Each shell of a sorting grab has a 20 mm middle plate whose back edge needs a flange. Two shells a grab, 160 pieces a year.

Take the centre of the back curve as datum. The plate's edge runs straight for 116 mm, turns through 86 degrees on a 319 mm radius, and runs straight again for 298 mm.

At the top, the piece butts against a 12 mm strip whose inner face is level with the plate's edge. At the bottom it meets the end of a 25 mm thick lip, whose inner face is 4 mm inside the line of that edge. Two flat bars cross behind the curve, 329 mm from the centre at their nearest.

The first ribs to either side have their near faces 200 mm from the plate's middle. The gaps there must pass 50 mm pieces and stop 80 mm ones. Closing presses the blade with 60 kN, which compresses the back. Rubble scrapes along it.

The crossing bars leave 10 mm outside the plate's edge, and the band fills exactly that: 10 mm S355, with its outer face on a 329 mm radius. It is cut flat, rolled in the middle and left straight at both ends, about 900 mm long along its middle line. One rolled piece puts no weld across the curve, where the flange is compressed.

The width follows from the sieve. At 266 mm the band reaches 133 mm to each side and leaves 67 mm to the first rib, between the 50 and 80 mm limits.

At the top its inner face is level with the strip's, so rubble slides over the joint without a step. At the bottom it lands within the lip's 25 mm end, 4 mm from the inner face and 11 mm from the outer, which leaves a ledge on both sides for welding.

The model, in build123d:

```python
"""Middle band. The origin is the shell's pivot, not the centre of the back curve: that is BACK_CENTRE, at about x 377, y -202.
z runs across the width from one edge of the band, so the plate's middle is at z = 133. The tube is the shell's torsion tube, where the strip begins."""

import math
from build123d import *

OPENING = 2030
PIVOT_X, PIVOT_Z = 380, 775
TUBE_AT = Vector(142, 101)
TUBE_D = 159
NOSE_R, BACK_R, BACK_FALL, BACK_LEAN = 95, 340, 12.5, 8.5
STRIP_T, STRIP_INSET, STRIP_W = 12, 9, 150
BAND_T, BAND_W, BAND_INSET = 10, 266, 11
LIP_TO = 230
BLADE_LAND = 4


def sin(degrees):
    return math.sin(math.radians(degrees))


def cos(degrees):
    return math.cos(math.radians(degrees))


def polar(r, degrees):
    return Vector(r * cos(degrees), r * sin(degrees))


def heading(v):
    return math.degrees(math.atan2(v.Y, v.X))


def crossing(a, along_a, b, along_b):
    """Where two lines meet."""
    return a + along_a * ((b - a).cross(along_b).Z / along_a.cross(along_b).Z)


def tangent_way(a, ra, b, rb):
    """The direction of the tangent from one circle to the next."""
    return heading(b - a) + math.degrees(math.asin((ra - rb) / (b - a).length))


def outline(*nodes):
    """A face bounded by arcs and their tangents, anticlockwise. Each node is (centre, radius): 0 is a corner, a negative radius a hollow."""
    nodes = [(Vector(centre), r) for centre, r in nodes]
    runs, edges = [], []
    for (a, ra), (b, rb) in zip(nodes, nodes[1:] + nodes[:1]):
        way = tangent_way(a, ra, b, rb)
        runs.append((a + polar(ra, way - 90), b + polar(rb, way - 90), way, rb))
    for (start, end, way, r), after in zip(runs, runs[1:] + runs[:1]):
        edges.append(Edge.make_line(start, end))
        if r:
            edges.append(Edge.make_tangent_arc(end, polar(1, way), after[0]))
    return Face(Wire(edges))


TIP = Vector(OPENING / 2 - PIVOT_X, BLADE_LAND * sin(BACK_LEAN) - PIVOT_Z)
TOP_WAY, TOP_OUT = polar(1, -BACK_FALL), polar(1, 90 - BACK_FALL)
BACK_WAY, BACK_OUT = polar(1, 90 - BACK_LEAN), polar(1, -BACK_LEAN)
BACK_CENTRE = crossing(TUBE_AT + TOP_OUT * (NOSE_R - BACK_R), TOP_WAY, TIP - BACK_OUT * BACK_R, BACK_WAY)
STRIP_FROM = math.sqrt((TUBE_D / 2) ** 2 - (NOSE_R - STRIP_INSET - STRIP_T) ** 2)  # where it meets the tube
STRIP_TO = STRIP_FROM + STRIP_W


def on_top(along, inset):
    """A point of the shell's top run, measured from the tube."""
    return TUBE_AT + TOP_WAY * along + TOP_OUT * (NOSE_R - inset)


def on_back(along, inset):
    """A point of the shell's lower run, measured from the blade's edge."""
    return TIP + BACK_WAY * along - BACK_OUT * inset


inner = BAND_INSET + BAND_T
with BuildPart() as part:
    extrude(outline((on_top(STRIP_TO, BAND_INSET), 0), (on_top(STRIP_TO, inner), 0), (BACK_CENTRE, inner - BACK_R),
                    (on_back(LIP_TO, inner), 0), (on_back(LIP_TO, BAND_INSET), 0), (BACK_CENTRE, BACK_R - BAND_INSET)), BAND_W)

result = part.part
```
